An engine of about 46 kg stands on a steel shelf that must move 10 mm up to tension its belt and 28 mm down to change it, and one post on each side joins that shelf to the chassis. Jack screws carry the weight and the belt's pull; the posts guide the shelf and lock it against shaking. With x rearward and z up from the ground, the shelf's underside is at z = 410 in its normal position, and two fixed M12 bolts cross the post at x = 641 and 685, z = 322. The post hangs in a 12 mm gap between the chassis wall and a guard plate, with shims to be slid in on both sides. Twenty posts a year are needed.

Travel decides the shape: the bolts stay put and the post moves past them. It therefore has two upright slots for M12, 13.5 mm wide, with 38 mm between their end centres, which is 28 mm down plus 10 mm up. They are set 9 mm above the bolts' normal height, because most of the travel is downward.

Two slots rather than one take two bolts, 44 mm apart, which hold the shelf against rocking once they are tight. While they are slack the slots do not prevent it: both bolts lie at one height, so one can rise in its slot as the other sinks, and only the four jack screws keep the shelf level. The jack screws must therefore be turned evenly, a little at a time. Between the slots 30.5 mm of plate is left, with 12 mm outside each and 13 mm below.

The post is 8 mm S355, which leaves 2 mm for shims on each face of the 12 mm gap. With the gap packed, the bolts clamp the post without bending the wall. It is flat, so it is laser-cut in one pass, with its upper edge left straight for the weld under the shelf.

The model, in build123d:

```python
"""Shelf post."""

import functools
import math
from build123d import *

CLEAR = {3: 3.4, 4: 4.5, 5: 5.5, 6: 6.6, 8: 9, 10: 11, 12: 13.5}
PLATE_T = 8
POST_X, POST_BOTTOM, POST_BOLTS = (622, 704), 292, [(641, 322), (685, 322)]
SHELF_DROP, SHELF_LIFT = 28, 10  # down to change the belt, up to tension it
SHELF_TOP = 420
SHELF_T = 10
CUT = Mode.SUBTRACT


def path(points, closed=False):
    """A wire through (u, v) or (u, v, corner radius)."""
    corners, stations = [Vector(p[0], p[1]) for p in points], []
    for i, point in enumerate(points):
        if len(point) < 3 or not point[2] or not closed and i in (0, len(points) - 1):
            stations.append([corners[i]])
            continue
        back, on = ((corners[k % len(points)] - corners[i]).normalized() for k in (i - 1, i + 1))
        half = math.radians(back.get_angle(on)) / 2
        reach, rise = point[2] / math.tan(half), point[2] / math.sin(half) - point[2]
        stations.append([corners[i] + back * reach, corners[i] + (back + on).normalized() * rise, corners[i] + on * reach])
    edges = [Edge.make_three_point_arc(*s) for s in stations if len(s) == 3]
    runs = zip(stations, stations[1:] + stations[:closed])
    return Wire(edges + [Edge.make_line(a[-1], b[0]) for a, b in runs if (a[-1] - b[0]).length > 1e-6])


def outline(plane, points):
    """A sketch on the plane through (u, v) or (u, v, corner radius)."""
    turning = sum(a[0] * b[1] - a[1] * b[0] for a, b in zip(points, points[1:] + points[:1]))
    face = Face(path(points if turning > 0 else points[::-1], closed=True))
    return plane * (face if face.normal_at().Z > 0 else -face)


def moved(points, by):
    return [(p[0] + by[0], p[1] + by[1]) for p in points]


@functools.cache
def make_shelf_post():
    """It slides in its slots while the four jack screws, whose heads stand on the side plates, tension the pump belt."""
    with BuildPart() as post:
        with BuildSketch(Plane.XZ):
            add(outline(Plane.XY, [(POST_X[0], POST_BOTTOM, 8), (POST_X[1], POST_BOTTOM, 8), (POST_X[1], SHELF_TOP - SHELF_T), (POST_X[0], SHELF_TOP - SHELF_T)]))
            with Locations(*moved(POST_BOLTS, (0, (SHELF_DROP - SHELF_LIFT) / 2))):
                SlotCenterToCenter(SHELF_DROP + SHELF_LIFT, CLEAR[12], rotation=90, mode=CUT)
        extrude(amount=PLATE_T / 2, both=True)
    return post.part


result = make_shelf_post()
```
